This piece is the middle band of a steering servo's case, filling Z 4.3 to 13.5 between two 41×20 mm covers drawn together by 2 mm screws at X ±18.1, Y ±7.6 (X and Y from the middle, Z from the servo's underside). It locates a 17 mm motor standing at X −7.4 up to Z 13.0 and carries off its 2 W, seats a 39.1×18.1 mm deck at Z 13.0, bears on a circuit board at Z 4.3 (X −0.5 to 17, 17.7 mm wide), and admits 1.7 mm pegs from below at X ±18.1, Y ±4.6, and a lead's rubber neck, 6.0×3.4 mm before a squeeze of 0.2 a side, at the +X end. Parts under the deck reach X 18.7, and Y ±8.4 between X 7.5 and 14.5; the servo enters a 41.5×20.5 mm opening, works at up to 60 °C, and 10,000 are built a year.

Heat settles the material. Aluminium 6063 spreads the motor's 2 W round the whole band; nylon conducts heat several hundred times less well.

Nearly everything inside runs straight through in Z, so one extruded profile gives the outline, the motor seat and the bay. It is sawn to length, milled at both ends and anodised.

- The seat is milled out to 17.1 mm, which leaves 0.05 a side, so the motor slides in and little air lies in the heat's path.
- The bay's walls are 1.4 mm, which clears the parts at Y ±8.4 by 0.2.
- The seat opens into a pocket at the −X end. That takes out a solid lump and gives two of the pegs their room.
- A rebate of 39.4×18.4 mm, 0.5 deep, takes the deck with 0.15 a side.
- The screws pass through 2.2 mm holes in the corners.
- A notch of 5.6×3.0 mm squeezes the lead's rubber neck.

The model, in FreeCAD:

```python
"""Middle case."""

import math

import FreeCAD as App
import Part
from FreeCAD import Vector

LENGTH, WIDTH, HEIGHT = 41.0, 20.0, 26.4
CORNER_R = 1.8
LOWER_SEAM, UPPER_SEAM = 4.3, 13.5
SEAM_BREAK = 0.15
MOTOR_X = -7.4
RIM = 0.8
SLEEVE_WALL, BAY_R, SEAT_WALL = 1.4, 0.8, 1.0
REBATE_R = 1.1
SCREW_X, SCREW_Y, SCREW_BOSS_R = 18.1, 7.6, 2.0
SCREW_CLEAR = 2.2
DECK_LOW = 13.0
SMALL_LEAD_IN = 0.2
MOTOR_D = 17.0
MOTOR_SEAT_D = 17.1
GROMMET_WIDTH = 5.6
GROMMET_HIGH = 3.0


def upright(shape):
    """The edges that run up the shape."""
    return [e for e in shape.Edges if e.BoundBox.ZLength > 0.1]


def rounded_block(length, width, radius, low, high):
    """A block centred on the Z axis, with its upright edges rounded."""
    block = Part.makeBox(length, width, high - low, Vector(-length / 2, -width / 2, low))
    return block.makeFillet(radius, upright(block))


def prism(edges):
    """A closed outline, raised from the lower seam to the upper one."""
    face = Part.Face(Part.Wire(edges))
    face.translate(Vector(0, 0, LOWER_SEAM))
    return face.extrude(Vector(0, 0, UPPER_SEAM - LOWER_SEAM))


def electronics_bay():
    """The room within the wall, between the motor seat and the two screw bosses."""
    end, side = LENGTH / 2 - SLEEVE_WALL, WIDTH / 2 - SLEEVE_WALL
    boss_x, boss_y = SCREW_X - SCREW_BOSS_R, SCREW_Y - SCREW_BOSS_R
    boss_mid = SCREW_BOSS_R * math.sqrt(0.5)
    seat_r = MOTOR_SEAT_D / 2 + SEAT_WALL
    seat_x = MOTOR_X + math.sqrt(seat_r**2 - side**2)

    upper_boss = Part.Arc(
        Vector(boss_x, SCREW_Y, 0),
        Vector(SCREW_X - boss_mid, SCREW_Y - boss_mid, 0),
        Vector(SCREW_X, boss_y, 0),
    ).toShape()
    lower_boss = Part.Arc(
        Vector(SCREW_X, -boss_y, 0),
        Vector(SCREW_X - boss_mid, boss_mid - SCREW_Y, 0),
        Vector(boss_x, -SCREW_Y, 0),
    ).toShape()
    seat = Part.Arc(
        Vector(seat_x, -side, 0),
        Vector(MOTOR_X + seat_r, 0, 0),
        Vector(seat_x, side, 0),
    ).toShape()
    upper_wall = Part.makePolygon([Vector(seat_x, side, 0), Vector(boss_x, side, 0), Vector(boss_x, SCREW_Y, 0)])
    end_wall = Part.makePolygon([
        Vector(SCREW_X, boss_y, 0),
        Vector(end, boss_y, 0),
        Vector(end, -boss_y, 0),
        Vector(SCREW_X, -boss_y, 0),
    ])
    lower_wall = Part.makePolygon([Vector(boss_x, -SCREW_Y, 0), Vector(boss_x, -side, 0), Vector(seat_x, -side, 0)])

    bay = prism(upper_wall.Edges + [upper_boss] + end_wall.Edges + [lower_boss] + lower_wall.Edges + [seat])
    corners = [
        e for e in upright(bay)
        if e.CenterOfMass.x > end - 0.01 or (e.CenterOfMass.x > 0 and abs(e.CenterOfMass.y) > side - 0.01)
    ]
    bay = bay.makeFillet(BAY_R, corners)
    return bay.makeFillet(2 * BAY_R, [e for e in upright(bay) if e.CenterOfMass.x < 0])


def motor_seat():
    """The motor seat, open to the end pocket."""
    end = SLEEVE_WALL - LENGTH / 2
    side = SCREW_Y - SCREW_BOSS_R
    seat_r = MOTOR_SEAT_D / 2
    mouth_x = MOTOR_X - math.sqrt(seat_r**2 - side**2)
    seat = Part.Arc(
        Vector(mouth_x, -side, 0),
        Vector(MOTOR_X + seat_r, 0, 0),
        Vector(mouth_x, side, 0),
    ).toShape()
    pocket = Part.makePolygon([
        Vector(mouth_x, side, 0),
        Vector(end, side, 0),
        Vector(end, -side, 0),
        Vector(mouth_x, -side, 0),
    ])
    room = prism([seat] + pocket.Edges)
    return room.makeFillet(BAY_R, [e for e in upright(room) if e.CenterOfMass.x < end + 0.01])


case = rounded_block(LENGTH, WIDTH, CORNER_R, LOWER_SEAM, UPPER_SEAM)
case = case.makeChamfer(SEAM_BREAK, [e for e in case.Edges if e.BoundBox.ZLength < 0.1])

# Rebate for the deck, screw passages, and the grommet's notch
rebate_x, rebate_y = LENGTH / 2 - RIM, WIDTH / 2 - RIM
case = case.cut(rounded_block(2 * rebate_x, 2 * rebate_y, REBATE_R, DECK_LOW, UPPER_SEAM))
rebate_mouth = [
    e for e in case.Edges
    if all(
        abs(v.Z - UPPER_SEAM) < 0.01 and abs(v.X) < rebate_x + 0.01 and abs(v.Y) < rebate_y + 0.01
        for v in e.Vertexes
    )
]
case = case.makeChamfer(SMALL_LEAD_IN, rebate_mouth)
case = case.cut(electronics_bay()).cut(motor_seat())
for x in (-SCREW_X, SCREW_X):
    for y in (-SCREW_Y, SCREW_Y):
        case = case.cut(Part.makeCylinder(SCREW_CLEAR / 2, HEIGHT, Vector(x, y, 0)))
notch = Part.makeBox(
    4 * SLEEVE_WALL, GROMMET_WIDTH, GROMMET_HIGH,
    Vector(LENGTH / 2 - 2 * SLEEVE_WALL, -GROMMET_WIDTH / 2, LOWER_SEAM),
)
case = case.cut(notch)

result = case
Part.show(result)
```
